Each of the four long fingers of a data glove wears a separate soft cover that carries a position sensor over the nail. The fingertip is 15.6 mm thick round its pad, stays about that size to 28 mm behind the tip and widens to 18.8 mm at 44 mm. Its last joint lies 26 mm behind the tip and bends through 60 degrees. The sensor's mount has a saddle of 8.5 mm radius, bonded on top from 2 to 28 mm behind the tip, and it must not shift on the finger. A separate elastic ring joins at the open end. The cover is sweated in and washed after every hire; 2,400 are used a year.

The cover must hold a sensor still and yet bend with the finger, so I make it a thimble of stretch knit 0.8 mm thick. Its inside is 14.2 mm across against a 15.6 mm fingertip, and 16.7 mm at the open edge, which stretches the cloth by about 10% on the finger. An inside of 15.4 mm would stretch it by only a little over 1%, which is less than a knit can change in the wash, so the cap would have no sure grip and the sensor could shift. The sensor's mount is bonded with the cap drawn over a 15.4 mm former, so that its seat keeps the 8.5 mm radius. I ask the elastic ring's designer to size the ring to the 16.7 mm edge, so that their seam doesn't pucker.

The sides run straight to 28 mm behind the tip, because the sensor's mount needs an even seat of 8.5 mm radius that far back. Behind it the cap flares with the finger, to 16.7 mm inside at the open edge.

The cap ends 42 mm behind the tip, 16 mm past the joint. The long sleeve keeps the cap from tipping, while the knit gives as the joint bends.

The knit is heat-set on a fingertip last. That fixes the round end and the flare without a seam under the sensor, and one last serves all four fingers.

The model, in CadQuery:

```python
"""Finger cap."""

import cadquery as cq

CAP_LENGTH = 44
CAP_STRAIGHT = 28
FINGER_CAP = (7.1, 8.55)  # inside radius at the fingertip and 44 behind it: the knit stretches by 10% on the finger
BAND_EDGE = 2
CLOTH = 0.8


def fingertip(size, grow, start):
    """A cap's last, along x with the fingertip at 0."""
    pad, r, flare = size[0], size[0] + grow, (size[1] - size[0]) / (CAP_LENGTH - CAP_STRAIGHT)
    return (
        cq.Workplane("XY")
        .moveTo(start, 0)
        .lineTo(start, r - (start + CAP_STRAIGHT) * flare)
        .lineTo(-CAP_STRAIGHT, r)
        .lineTo(-pad, r)
        .tangentArcPoint((grow, 0), relative=False)
        .close()
        .revolve(360, (0, 0, 0), (1, 0, 0))
    )


size = FINGER_CAP

result = fingertip(size, CLOTH, BAND_EDGE - CAP_LENGTH).cut(fingertip(size, 0, -CAP_LENGTH))
```
